- Purpose: a pale accent that marks the front of each hip cap on a dark gait trainer, so that a therapist reads the leg's direction at a glance.
- Datum: centre of the cap's flat, painted nylon face; x forward, y up.
- Neighbour: a trim ring on the same face. Its outer edge is a hexagon with corners at (±37, 0) and (±19, ±36.5), sides bowed out by 2 mm and corners rounded to 10 mm. The ring is 3.5 mm wide and stands 0.7 mm proud.
- The accent lies inside the ring, follows its line and leaves a visible gap.
- It may stand at most 2 mm off the face.
- No load but knocks and wiping. One design serves left and right.
- 100 a year.

This is a flat decorative strip, so it is laser-cut from 1.5 mm ABS sheet and painted light grey. A mould would not pay at 100 a year, and ABS takes paint and glue well.

Its outer edge is the ring's own outline moved in by 7 mm, which leaves an even 3.5 mm gap to the ring. The inner edge lies 2.8 mm further in, so the strip looks slightly finer than the ring.

Everything less than 16 mm forward of the centre is cut away. What remains is an open bow round the front corner, which points one way where a closed figure would not.

It is symmetrical above and below the centre line, so the same piece turned by half a turn fits the other hip. It is bonded flat to the face, without pegs or holes.

CAD program (build123d, mm):

```python
"""Cap bow, as it lies on the left hip. Here x runs backward, against the brief's datum, so the bow lies at negative x; z = 0 is the cap's face."""

from build123d import *

CAP_D = 110
CAP_HEXAGON = (37, 19, 36.5)
TRIM_T = 1.5


def rect(x0, x1, y0, y1, radius=0.0):
    with BuildSketch() as sketch:
        with Locations(((x0 + x1) / 2, (y0 + y1) / 2)):
            Rectangle(abs(x1 - x0), abs(y1 - y0))
        if radius:
            fillet(sketch.vertices(), radius)
    return sketch.sketch


def level(plane, at):
    return plane.offset(at * sum(plane.z_dir))


def pad(sketch, start, end, plane=Plane.XY, mode=Mode.ADD):
    extrude(level(plane, min(start, end)) * sketch, abs(end - start), dir=plane.z_dir * sum(plane.z_dir), mode=mode)


def pocket(sketch, start, end, plane=Plane.XY):
    pad(sketch, start, end, plane, Mode.SUBTRACT)


def cap_hexagon(grow):
    """The barrel-sided hexagon on a cap's face."""
    wide, side, high = CAP_HEXAGON
    corners = [(wide, 0), (side, high), (-side, high), (-wide, 0), (-side, -high), (side, -high)]
    with BuildSketch() as sketch:
        with BuildLine():
            for a, b in zip(corners, corners[1:] + corners[:1]):
                SagittaArc(a, b, -2)
        make_face()
        fillet(sketch.vertices(), 10)
        if grow:
            offset(amount=grow)
    return sketch.sketch


with BuildPart() as bow:
    pad(cap_hexagon(-7), 0, TRIM_T)
    pocket(cap_hexagon(-9.8), 0, TRIM_T)
    pocket(rect(-16, CAP_D, -CAP_D, CAP_D), 0, TRIM_T)

result = bow.part
```
